- Gives lift, high up, at the end of a round electronics housing in an underwater vehicle, and comes out with that housing.
- Datum: vehicle's centre line, x outward; y upward from the main plate.
- Housing: 170 mm across, axis at x = 116, y = 94.
- Along the housing: a clamp's face at 0, the cap's screw heads from 45 mm on.
- Overhead: a plate at y = 188.
- Hull's inside: x = 225 at the foot, 244 from y = 63 up.
- Cables run inside x = 45.
- Depth 30 m, proof pressure 4.5 bar; it must not take up water.
- 40 a year.

Lift depends on volume, so the block fills the room that housing, hull and top plate leave. Rigid closed-cell PVC foam of 100 kg/m³ stands 4.5 bar and takes up no water; softer foam would shrink with depth.

The profile is flat and constant, so it is routed from sheet. It reaches over the housing from x = 50 to 240, with 8 mm over the crown, and sends a leg down the outer side to the main plate. There the foot ends at x = 220 to follow the hull. The 170 mm hollow gives a wide face for bonding to the tube, so the block lifts out with it.

At 40 mm thick it stops 5 mm short of the cap's screw heads, which stay free for a key. About 0.40 litres of foam weigh 40 g and lift 0.40 x 0.9 x 9.81 = 3.5 N. The top stays 1 mm under the plate, so nothing squeezes the foam.

CAD program (CadQuery, mm):

```python
"""End arch."""

import math

import cadquery as cq

CEILING_Z = 143
PARTING_Z = 220
WALL = 4
TOP_PLATE_Z = 345
MAIN_PLATE_Z = CEILING_Z + WALL
MAIN_PLATE_T = 10
HOUSING_X = 116
HOUSING_D = 170
SADDLE_Z = MAIN_PLATE_Z + MAIN_PLATE_T
HOUSING_Z = (SADDLE_Z + TOP_PLATE_Z) / 2

FOAM_PLAY = 1
ARCH_X = 50
END_ARCH = (40, 220, 240)


def arch(thickness, foot, out):
    """Is bonded on one housing, and lifts out with it; y is the height above the main plate."""
    axis, top, leg = HOUSING_Z - SADDLE_Z, TOP_PLATE_Z - SADDLE_Z - FOAM_PLAY, HOUSING_X + HOUSING_D / 2
    tip = axis + math.sqrt((HOUSING_D / 2) ** 2 - (HOUSING_X - ARCH_X) ** 2)
    return (
        cq.Workplane("XY")
        .moveTo(leg, 0)
        .lineTo(foot, 0)
        .lineTo(out, PARTING_Z - SADDLE_Z)
        .lineTo(out, top)
        .lineTo(ARCH_X, top)
        .lineTo(ARCH_X, tip)
        .threePointArc((HOUSING_X, axis + HOUSING_D / 2), (leg, axis))
        .close()
        .extrude(thickness)
        .edges("|Z")
        .filter(lambda e: abs(e.Center().y - axis) > 1)
        .fillet(3)
    )


result = arch(*END_ARCH)
```
